This tube lines the hollow axis of a robot's column and turns with it at up to 25 rpm, keeping the cables apart from gears and grease. It stands in the reducer's output, whose top face is the datum: bore 57 mm, three M4 threads on a 68 mm circle, and above it a clear hole of 81 mm. A gear with a 59 mm bore turns round the tube lower down. From 113 to 121 mm below the datum a standard shaft seal for 55 mm runs on it, and grease must pass neither there nor at the top. Inside it takes a plastic liner of 48.5 mm outside diameter, which snaps over the upper end. The load is only the rubbing of cables. Make 50 a year.

Two diameters are set: 55 mm outside for the seal and a little over 48.5 mm inside for the liner. With a 49 mm bore the wall is 3 mm, which steel can be turned and ground to. I use C45 hollow bar and grind the seal's track. At 25 rpm the lip slides at only 0.07 m/s, so I leave the track unhardened.

The tube reaches 128 mm below the datum, just past the seal. Its end has a cone, 1.9 mm in radius over 6 mm, so that the lip opens over it at assembly instead of folding. At the top a 12 mm pilot centres the tube in the 57 mm bore, and a groove in it holds a 1.5 mm O-ring against the grease. The flange is 78 mm across and 4 mm thick; it fits inside the 81 mm hole, takes the three M4 screws and gives the liner's fingers an edge to catch.

The part in OpenSCAD (millimetres):

```openscad
// Cable tube.

$fn = 192;

CLEARANCE_M4 = 4.5;
PLAY = 0.04;  // off each pilot's diameter
LEAD_IN = 0.5;
THIN_WIDTH = 2;
THIN_DEPTH = 1.15;
J1_REDUCER_BORE = 57;  // RV-50C class
CABLE_TUBE_PILOT = 12;
CABLE_TUBE_GROOVE = 7;
CABLE_TUBE_CONE = [1.9, 6];  // DIN 3760 lead-in for the seal's lip
CABLE_TUBE_D = 55;
CABLE_TUBE_BORE = 49;
CABLE_TUBE_L = 128;
CABLE_TUBE_FLANGE = 78;
CABLE_TUBE_T = 4;
CABLE_TUBE_PCD = 68;
eps = 0.01;

TUBE_PILOT_R = (J1_REDUCER_BORE - PLAY) / 2;
TUBE_GROOVE_R = J1_REDUCER_BORE / 2 - THIN_DEPTH;
CABLE_TUBE_SECTION = [
    [CABLE_TUBE_BORE / 2, LEAD_IN - CABLE_TUBE_L],
    [CABLE_TUBE_BORE / 2 + LEAD_IN, -CABLE_TUBE_L],
    [CABLE_TUBE_D / 2 - CABLE_TUBE_CONE[0], -CABLE_TUBE_L],
    [CABLE_TUBE_D / 2, CABLE_TUBE_CONE[1] - CABLE_TUBE_L],
    [CABLE_TUBE_D / 2, -CABLE_TUBE_PILOT - 3],
    [TUBE_PILOT_R, -CABLE_TUBE_PILOT],
    [TUBE_PILOT_R, -CABLE_TUBE_GROOVE],
    [TUBE_GROOVE_R, -CABLE_TUBE_GROOVE],
    [TUBE_GROOVE_R, THIN_WIDTH - CABLE_TUBE_GROOVE],
    [TUBE_PILOT_R, THIN_WIDTH - CABLE_TUBE_GROOVE],
    [TUBE_PILOT_R, 0],
    [CABLE_TUBE_FLANGE / 2, 0],
    [CABLE_TUBE_FLANGE / 2, CABLE_TUBE_T - LEAD_IN],
    [CABLE_TUBE_FLANGE / 2 - LEAD_IN, CABLE_TUBE_T],
    [CABLE_TUBE_BORE / 2, CABLE_TUBE_T]
];

module screw_holes(pcd, count, d, depth) {
    for (k = [0 : count - 1])
        rotate([0, 0, 360 * k / count])
            translate([pcd / 2, 0, -eps])
                cylinder(d = d, h = depth + 2 * eps);
}

module tube() {
    difference() {
        rotate_extrude() polygon(CABLE_TUBE_SECTION);
        screw_holes(CABLE_TUBE_PCD, 3, CLEARANCE_M4, CABLE_TUBE_T);
    }
}

tube();
```
